We need a cage, 200,000 a year, that keeps 18 freewheel rollers in step on the neck of a bicycle hub gear and holds them when the gear is out of its shell. The rollers are 4 mm thick and 6 mm long, stand every 20 degrees from 0.1 to 6.1 mm above a collar, and rest with their centres 17.65 mm from the axis. Inside are a cam of 32 mm up to 6.1 mm and a 29 mm neck above it; outside is the shell's 39 mm bore; a snap ring, 34 mm across, closes the space at 8.15 mm. A light hoop spring of 0.8 mm wire lies at 6.2 to 7.0 mm, and its tail reaches out over the middle of one roller, to 17.8 mm from the axis, to turn the cage. All of it runs in grease.

The only driving force is a light spring, and the part slides on steel in grease, so acetal is strong enough. Injection moulding makes all 18 pockets at once.

The pockets are 4.4 mm wide and open downward. The mould then needs no slides, and the cage simply drops over rollers already standing on the neck. Toward the shell each pocket narrows to a 3.4 mm window, which a 4 mm roller cannot leave. Some 1.6 mm of wall stands between pockets.

The outside is 38.2 mm, 0.4 mm a side clear of the shell. At the top a 0.9 mm lip with a 29.4 mm hole centres the cage on the neck and lies under the snap ring, with the spring below it. A 1.2 mm slot, also open downward, catches the spring's tail.

The draft is only 0.5 degrees, to keep the pockets close to the rollers; the mould's shut-off faces will wear sooner for it.

The model, in CadQuery:

```python
"""Small cage. Heights count from the lower end of the hub gear, so the brief's collar lies at 40.6."""

import math
import cadquery as cq

end_play = 0.1
collar_z = 40.6
neck_d = 29
small_roller_d, small_roller_l = 4, 6
rollers = 18
cage_d, cage_top, cage_lip_t, cage_draft, cage_r, cage_play = 38.2, 48.6, 0.9, 0.5, 0.5, 0.4  # the small cage
cage_window_w = 3.4
cage_bore_d, cage_pocket_d, cage_pocket_circle = 32.8, 4.4, 34.8
small_spring_start, small_spring_wrap = 100, 320
spring_play = 0.2
tail_tip_d = 35.6
tail_slot_w = 1.2

z, lip_z = collar_z + end_play, cage_top - cage_lip_t

bore = (
    cq.Workplane("XY", origin=(0, 0, z))
    .circle(cage_bore_d / 2)
    .extrude(lip_z - z, taper=cage_draft)
    .faces(">Z").edges().fillet(cage_r)
)
lip_hole = (
    cq.Workplane("XY", origin=(0, 0, lip_z))
    .circle((neck_d + cage_play) / 2)
    .extrude(cage_lip_t)
)
part = (
    cq.Workplane("XY", origin=(0, 0, z))
    .circle(cage_d / 2)
    .extrude(cage_top - z, taper=cage_draft)
    .faces(">Z").edges().fillet(cage_r)
    .cut(bore)
    .cut(lip_hole)
)

# a round pocket, open to the outside through a window
pocket_r, window_y = cage_pocket_d / 2, cage_window_w / 2
window_x = math.sqrt(pocket_r**2 - window_y**2)
pocket = (
    cq.Workplane("XY", origin=(cage_pocket_circle / 2, 0, z))
    .moveTo(window_x, -window_y)
    .lineTo(small_roller_d, -window_y)
    .lineTo(small_roller_d, window_y)
    .lineTo(window_x, window_y)
    .threePointArc((-pocket_r, 0), (window_x, -window_y))
    .close()
    .extrude(small_roller_l + end_play, taper=cage_draft)
)
for i in range(rollers):
    part = part.cut(pocket.rotate((0, 0, 0), (0, 0, 1), i * 360 / rollers))

tail_slot = (
    cq.Workplane("XY", origin=(0, 0, z))
    .box(tail_tip_d / 2 + spring_play, tail_slot_w, lip_z - z, centered=(False, True, False))
    .rotate((0, 0, 0), (0, 0, 1), small_spring_start - small_spring_wrap)
)

result = part.cut(tail_slot)
```
